In a spring-set holding brake, this is the plate that the springs press onto the friction disc and the magnet pulls off again, over a stroke of 0.15 mm.

Distances are from the magnet's pole face. A fixed plate lies at 5.35 mm, and the 2.5 mm friction disc rests against it, rubbing between 37.5 and 44.5 mm diameter. The magnet's poles are two rings, 20 to 31 and 45 to 60 mm in diameter; I estimate 0.34 mWb passing from one to the other. Six springs, 4.5 mm across, push at radius 26 mm, at 30° and every 60°. Three fixed posts, 6.5 mm in diameter, stand at the same radius, at 60° and every 120°; they guide the plate and stop it turning. A hub measuring 18.8 mm over its corners passes the middle. The parts around it leave a 60.5 mm circle.

The brake's torque is up to 1.65 N m, half of it on this piece. 6,000 a year, dry.

Thickness follows from the stack: 5.35 − 2.5 − 0.15 = 2.7 mm. It sets the air gap, so after blanking both faces are ground.

Low-carbon DC01 is cheap, blanks cleanly and carries flux well. The tightest place for the flux is the ring at 31 mm diameter: π × 31 × 2.7 = 263 mm², so 0.34 mWb gives 1.3 T, still below saturation.

The outside is 59 mm, which covers nearly all of the outer pole. The posts then stand so near the rim that a closed hole would leave 0.15 mm of metal outside it. I open the holes into slots toward the rim instead. They are 6.7 mm wide, 0.1 mm clear on each side of the post, so the plate slides freely and turns by only about 0.4 degrees in all. Each post takes 0.83 / 0.026 / 3 = 11 N.

The springs bear on the plain face between the slots. The bore is 20 mm, to pass the hub. Blackening protects it without building up in the gap.

The part in CadQuery (millimetres):

```python
"""Brake armature."""

import cadquery as cq

BRAKE_BORE = 20
BRAKE_SCREW_R = 26
BRAKE_SCREW_ANGLE = 60
ARMATURE_D = 59
ARMATURE_T = 2.7
SPACER_D = 6.5
SPACER_PLAY = 0.2

armature = (
    cq.Workplane("XY")
    .circle(ARMATURE_D / 2)
    .circle(BRAKE_BORE / 2)
    .extrude(ARMATURE_T)
    .faces(">Z")
    .workplane()
    .polarArray(BRAKE_SCREW_R + SPACER_D / 2, BRAKE_SCREW_ANGLE, 360, 3)
    .slot2D(SPACER_D + SPACER_D + SPACER_PLAY, SPACER_D + SPACER_PLAY)
    .cutThruAll()
)

result = armature
```
